We need a lid, 100 a year, for the middle of a pallet vehicle's lifting deck; it keeps dirt off the battery and controls and comes off for service. Measured from the deck's centre, it rests on steel flats that start at y = ±283 mm along the sides and x = ±458 mm at the ends, between two load bars with inner edges at y = ±315 mm and two smaller covers that begin at x = ±489.5 mm. Pallets lie on the bars, 5 mm above the flats, so nothing on the lid may reach that height; it carries only its own weight, indoors, and with the deck lowered there are cables 7 mm below the flats' plane.

With no load but its own weight, the lid can be plain sheet. Steel DC01, 2 mm thick, weighs 9.6 kg at 977 × 628 mm. Taken as a strip spanning the 566 mm between the side flats, it sags about 1.5 mm, well short of the cables 7 mm below.

Thickness also settles the fastening. A button-head M4 screw stands 2.2 mm high, so sheet and head together reach 4.2 mm and stay 0.8 mm below the pallets. Ten 4.5 mm clearance holes follow the edges: three at each end and two more along each side.

The outline leaves 1 mm to the bars and to the neighbouring covers, so the lid lifts out without disturbing them. Corners are rounded by 3 mm. It is laser cut flat, its edges are broken for the fitter's hands, and it is powder coated black.

The model, in FreeCAD:

```python
"""Centre cover."""

import FreeCAD as App
import Part
from FreeCAD import Vector

COVER_T = 2
BAR_WIDTH = 130
BAR_Y = 380
BAR_IN = BAR_Y - BAR_WIDTH / 2
SEAM_X, SEAM_GAP = 489, 1
CENTRE_COVER_SCREWS = [(s * 473, y) for s in (-1, 1) for y in (-295, 0, 295)] + [(x, y) for x in (-315, 315) for y in (-295, 295)]
CLEAR = {3: 3.4, 4: 4.5, 5: 5.5, 6: 6.6, 8: 9, 10: 11, 12: 13.5}


def holes(shape, points, d):
    """Through holes in a plate."""
    return shape.cut([Part.makeCylinder(d / 2, COVER_T + 2, Vector(x, y, -1)) for x, y in points])


length = 2 * SEAM_X - SEAM_GAP
width = 2 * BAR_IN - 2 * SEAM_GAP
cover = Part.makeBox(length, width, COVER_T, Vector(-length / 2, -width / 2, 0))
cover = cover.makeFillet(3, [e for e in cover.Edges if e.BoundBox.ZLength > COVER_T / 2])
cover = holes(cover, CENTRE_COVER_SCREWS, CLEAR[4])

result = cover
Part.show(result)
```
